- Locates a drone's battery under a flat plywood tray, and lets the user slide it at least 10 mm each way to trim the balance.
- Battery: 74 wide × 132 long × 45 mm high, 860 g. Two straps hold it up against the tray.
- Datum: the battery's rear face at mid-trim, the centre line and the tray's underside.
- Two M4 bolts come up through the tray 22 mm behind the datum, 14 mm to each side.
- The aircraft lands nose up at 6 g, so the battery pushes aft with 51 N. It must not slip forward either.
- Ahead, a frame stands 152.2 mm from the datum. Behind, a socket begins 28.7 mm to one side of the centre line.
- 150 a year; battery changed by hand, many times a day.

The battery pushes hard one way and lightly the other, so the two ends differ. The rear wall is 26 mm high, with three gussets running back over a 42 mm foot. The front lip is 16 mm high with two. Two rails 9 mm wide join them, and a full floor would only add weight. Between the ends there is 0.6 mm of play for the pack.

The bolts pass through slots 30 mm long and 4.5 wide, which allow 12.75 mm each way. Forward, the frame stops the cradle after 11.6 mm. The width is 52 mm, less than the battery's, so the foot slides past the socket with 2.7 mm to spare.

Sintered PA12 makes 2.5 mm walls, 1.6 mm gussets and the slots in one piece, with no tool.

CAD program (CadQuery, mm):

```python
"""Battery stop. A cradle: its rear wall takes the battery's weight nose up, its lip holds the pack forward, and its slots let the pack slide to trim the balance."""

import cadquery as cq

BATTERY = (74, 132, 45)
BATTERY_Y = 352
STOP_Y = BATTERY_Y + BATTERY[1] / 2
STOP_SCREWS, STOP_T = [(x, STOP_Y + 22) for x in (-14, 14)], 2.5
STOP_W, STOP_RAIL, STOP_LIP = 52, 9, (16, 8)  # height and length of the lip ahead of the pack

(height, length), lip = STOP_LIP, -BATTERY[1] - 0.6

base = cq.Workplane("XY").center(0, 21).rect(STOP_W, 42).extrude(-STOP_T)
wall = cq.Workplane("XY").center(0, STOP_T / 2).rect(STOP_W, STOP_T).extrude(-26)
rails = (
    cq.Workplane("XY")
    .center(0, (lip - length) / 2)
    .rarray(STOP_W - STOP_RAIL, 1, 2, 1)
    .rect(STOP_RAIL, length - lip)
    .extrude(-STOP_T)
)
front = cq.Workplane("XY").center(0, lip - STOP_T / 2).rect(STOP_W, STOP_T).extrude(-height)
stop = base.union(wall).union(rails).union(front)

for count, corners in (
    (3, [(0, 0), (0, -26), (STOP_T, -26), (42, -STOP_T), (42, 0)]),
    (2, [(lip, 0), (lip - length, 0), (lip - length, -STOP_T), (lip - STOP_T, -height), (lip, -height)]),
):
    gusset = cq.Workplane("YZ").polyline(corners).close().extrude(0.8, both=True)
    spacing = (STOP_W - 1.6) / (count - 1)
    for i in range(count):
        stop = stop.union(gusset.translate(((i - (count - 1) / 2) * spacing, 0, 0)))

slots = (
    cq.Workplane("XY")
    .pushPoints([(x, y - STOP_Y) for x, y in STOP_SCREWS])
    .slot2D(30, 4.5, 90)
    .extrude(-STOP_T)
)

result = stop.cut(slots)
```
